- Job: keep sweat inside a prosthetic socket where a muscle electrode looks through its wall.
- Datum: the electrode body's skin-side face; heights run away from the skin.
- Electrode: 18 × 27 mm, corners of 3 mm radius, 9.5 mm high.
- Window in the socket: 19 × 28 mm up to height 1.8 mm. Above that it widens to 20.4 × 29.4 mm, with 4.2 mm corners.
- The electrode's suspension arms start at height 5.65 mm on its short sides; stay below them.
- Motion: the electrode moves in and out a little with the muscle and must stay free to do so.
- Environment: sweat, skin contact, daily wear.
- Quantity: 400 a year.

The gap to close is 1.2 mm all round, and the electrode must still move in it. A soft collar that rolls does both, and I mould it in silicone, which stands sweat and skin contact. Its section is round, since a flat band would close the gap but not roll; see the end.

- The bore is 17.7 × 26.7 mm, 0.3 mm under the electrode each way, so the collar grips by its own stretch.
- The section is 1.5 mm across. In the 1.2 mm gap it is squeezed by 0.3 / 1.5 = 20%.
- Its middle lies at height 3.3 mm. Silicone keeps its volume, so in the gap the section grows to about 1.7 mm high. That leaves 0.6 mm to the window's step and 1.5 mm to the suspension arms. The ring rolls half as far as the electrode moves, so the electrode can go 1.2 mm toward the skin before the ring meets the step.
- Its round leads it into the window. On the way in it rolls up the electrode toward the arms, so it is fitted wet with soapy water, and a blunt blade 1 mm thick sets it back to its height.

The mould parts at 45° round the section, away from the inner and outer contacts. Where rolling brings the flash onto one of them, it runs along the ring and opens no way across it.

A flat band would miss the need for free motion. At 3 mm high in a 1.2 mm gap it can only shear: with a shear modulus of 0.4 MPa (about Shore A 30) and 89 mm of length it resists with 0.4 × 89 × 3 / 1.2 = 89 N per mm, so half a millimetre of travel would take some 45 N. The round ring rolls between electrode and window instead. With an elastic modulus of 3 × 0.4 = 1.2 MPa, the squeeze of 20% presses it with about 1.25 × 0.2^1.5 × 1.5 × 1.2 = 0.2 N per mm, or 18 N over its length. Rolling takes a tenth of that at most, some 2 N.

The part in FreeCAD (millimetres):

```python
"""Electrode seal. Stretched round the electrode and squeezed by a fifth in its window, it keeps sweat in the socket and rolls as the electrode follows the muscle"""

import math
import FreeCAD as App
import Part
from FreeCAD import Vector

ELECTRODE = (18, 27, 9.5)
ELECTRODE_R = 3
COLLAR_T = 1.5  # across the round section
COLLAR_GRIP = 0.15
COLLAR_MID = 3.3  # the section's middle, over the skin side

more = COLLAR_T / 2 - COLLAR_GRIP  # from the electrode's side to the section's middle
x = ELECTRODE[0] / 2 + more
y = ELECTRODE[1] / 2 + more
r = ELECTRODE_R + more
k = r * (1 - math.sqrt(0.5))  # from the sides to the middle of a corner's arc


def at(px, py):
    return Vector(px, py, COLLAR_MID)


path = Part.Wire([
    Part.LineSegment(at(-x + r, -y), at(x - r, -y)).toShape(),
    Part.Arc(at(x - r, -y), at(x - k, -y + k), at(x, -y + r)).toShape(),
    Part.LineSegment(at(x, -y + r), at(x, y - r)).toShape(),
    Part.Arc(at(x, y - r), at(x - k, y - k), at(x - r, y)).toShape(),
    Part.LineSegment(at(x - r, y), at(-x + r, y)).toShape(),
    Part.Arc(at(-x + r, y), at(-x + k, y - k), at(-x, y - r)).toShape(),
    Part.LineSegment(at(-x, y - r), at(-x, -y + r)).toShape(),
    Part.Arc(at(-x, -y + r), at(-x + k, -y + k), at(-x + r, -y)).toShape(),
])

section = Part.Wire([Part.Circle(at(-x + r, -y), Vector(1, 0, 0), COLLAR_T / 2).toShape()])  # round, so that it rolls
seal = path.makePipeShell([section], True, False)

result = seal
Part.show(result)
```
